Four feet carry a 20 kg laboratory shaker with up to 4 kg of ware, about 60 N each, while it runs at up to 2,500 rpm; they must grip a smooth bench so that the machine doesn't walk, and each must be softer than 100 N/mm upright, which keeps the machine's bounce below 1,500 rpm. Each foot goes into an M8 threaded hole in a 12 mm steel base plate. Bolt heads hang 7.5 mm below that plate, its underside may stand 20 mm above the bench at most, and a screw with a 7 mm head, 30 mm from the foot's axis, must stay within reach from below. Benches are wiped with 70% ethanol, and 8,000 feet are needed a year.

Grip and softness both come from a suction cup. I mould it in NBR over the head of an M8 × 12 bolt, which leaves 10 mm of thread for the plate.

The hollow is 5.5 mm deep and 42 mm wide at its mouth. The foot rests on a ring 4 mm wide, and its skirt, 4 to 6 mm thick, spreads under load as a spring. A solid block would be much stiffer. The stiffness is estimated at 30 to 65 N/mm and has to be measured.

The foot is 50 mm across, which leaves 1.5 mm beside the neighbouring screw head. At 15 mm high it keeps the bolt heads 7.5 mm off the bench, less the 1 to 2 mm that it sinks under load. Above the skirt it narrows to a neck of about 32 mm, which surrounds the upper part of the bolt's head; 2.2 mm of rubber lies under that head. The hollow is a shallow undercut-free dish, so the core pulls straight out.

The model, in build123d:

```python
"""Foot. Suction cup, moulded over the head of its bolt."""

from build123d import *

FOOT_D = 50
FOOT_H = 15
FOOT_NECK = 32
FOOT_LIP = 2
FOOT_DISH, FOOT_DISH_D, FOOT_SKIRT = 5.5, 26, 11
DOWN = (Align.CENTER, Align.CENTER, Align.MAX)


def foot_form():
    with BuildPart() as foot:
        with BuildSketch(Plane.XZ) as section:
            Polygon((0, FOOT_DISH), (FOOT_DISH_D / 2, FOOT_DISH), (FOOT_D / 2 - 2 * FOOT_LIP, 0), (FOOT_D / 2, 0), (FOOT_D / 2, FOOT_LIP),
                    (FOOT_NECK / 2, FOOT_SKIRT), (FOOT_NECK / 2 - 0.5, FOOT_H), (0, FOOT_H), align=None)
            fillet([v for v in section.vertices() if v.Y == FOOT_SKIRT], 3)
        revolve(axis=Axis.Z)
    return foot.part


FOOT_BOLT = Location((0, 0, FOOT_H - 2), (180, 0, 0))


def make_hex_bolt(d, length, flats, high):
    with BuildPart() as bolt:
        with BuildSketch():
            RegularPolygon(flats / 2, 6, major_radius=False)
        extrude(amount=high)
        Cylinder(d / 2, length, align=DOWN)
    return bolt.part


def make_foot_bolt():
    return make_hex_bolt(8, 12, 13, 5.3)


with BuildPart() as foot:
    add(foot_form())
    add(FOOT_BOLT * make_foot_bolt(), mode=Mode.SUBTRACT)

result = foot.part
```
